- A ring that holds the two halves of a pool cleaner's valve together, opened by hand with wet fingers.
- Datum: the joint between the halves.
- First half: external thread M92 × 2, running 12 mm back from the joint.
- Second half: a flange 89.2 mm across and 3 mm thick lies on the joint. Beyond the flange its body is 82.6 mm across and gets narrower, so the ring can pass over it.
- Water at 0.9 bar acts on an 86 mm seal and pushes the halves apart with 523 N.
- The seal is radial, so no clamping force is needed beyond that.
- Outdoors: chlorinated water, full sun.
- Quantity: 40,000 a year.

523 N passes from the flange through the ring's lip into the thread. The lip is 3 mm thick and overlaps the flange by 2.7 mm all round. Spread over the edge that is 1.9 N/mm at a lever of about 2.8 mm from the thread's root, so the lip bends at 6 × 5.4 / 3² = 3.6 MPa, well within ASA's reach even in warm sun.

The ring is 18 mm long and uses all 12 mm of the mating thread, six turns. Twelve flutes, about 13.4 mm wide and 1 mm deep, give wet fingers a hold on the 100 mm outside. The wall behind them stays 2.7 mm outside the thread.

It is moulded with a plain bore, and the thread is then cut on a lathe. A bore of 92 mm, the thread's full diameter, would leave nothing to cut. So the bore is moulded at 89 mm at the lip and widens to 89.4 mm at the mouth, with 0.75° of draft; the lathe then opens it to 90 mm, which still passes over the 89.2 mm flange, and cuts the thread. The program shows the ring as moulded. The mould opens with a straight pull and has no core to unscrew.

CAD program (CadQuery, mm):

```python
"""Valve collar."""

import math
import cadquery as cq

LEAST_DRAFT = 0.75
CASE_D = 92
CASE_BORE = 83
CASE_THREAD_L = 12
VALVE_COLLAR_D = 100
VALVE_COLLAR_BORE = 89  # as moulded, at the lip; the lathe opens it to 90 and cuts the thread, M92 x 2


def flutes(count, r, width, depth, z0, z1):
    """Finger grooves round a nut; they deepen toward z1, for draft."""
    groove = (
        cq.Workplane(cq.Plane(origin=(0, 0, z1), xDir=(1, 0, 0), normal=(0, 0, -1)))
        .polyline([(r - depth, -width / 2 + 0.4), (r + 2, -width / 2 - 0.8), (r + 2, width / 2 + 0.8), (r - depth, width / 2 - 0.4)])
        .close()
        .extrude(z1 - z0, taper=LEAST_DRAFT)
    )
    return [groove.rotate((0, 0, 0), (0, 0, 1), k * 360 / count) for k in range(count)]


CASE_SPIGOT_D = CASE_BORE - 0.4
CASE_FLANGE_T = 3

r, thread, top = VALVE_COLLAR_D / 2, CASE_D / 2, CASE_FLANGE_T + 3
bore = VALVE_COLLAR_BORE / 2
mouth = bore + (CASE_FLANGE_T + CASE_THREAD_L - 0.8) * math.tan(math.radians(LEAST_DRAFT))

collar = (
    cq.Workplane("XZ")
    .polyline([
        (thread + 0.8, -CASE_THREAD_L),
        (r, -CASE_THREAD_L),
        (r - 0.35, top),
        (CASE_SPIGOT_D / 2 + 0.6, top),
        (CASE_SPIGOT_D / 2 + 0.55, CASE_FLANGE_T),
        (bore, CASE_FLANGE_T),
        (mouth, -CASE_THREAD_L + 0.8),
    ])
    .close()
    .revolve(360, (0, 0), (0, 1))
    .faces(">Z")
    .edges(cq.selectors.RadiusNthSelector(-1))
    .fillet(1.5)
)
for groove in flutes(12, r, 14, 1.3, -CASE_THREAD_L + 2, top + 0.5):
    collar = collar.cut(groove)

result = collar
```
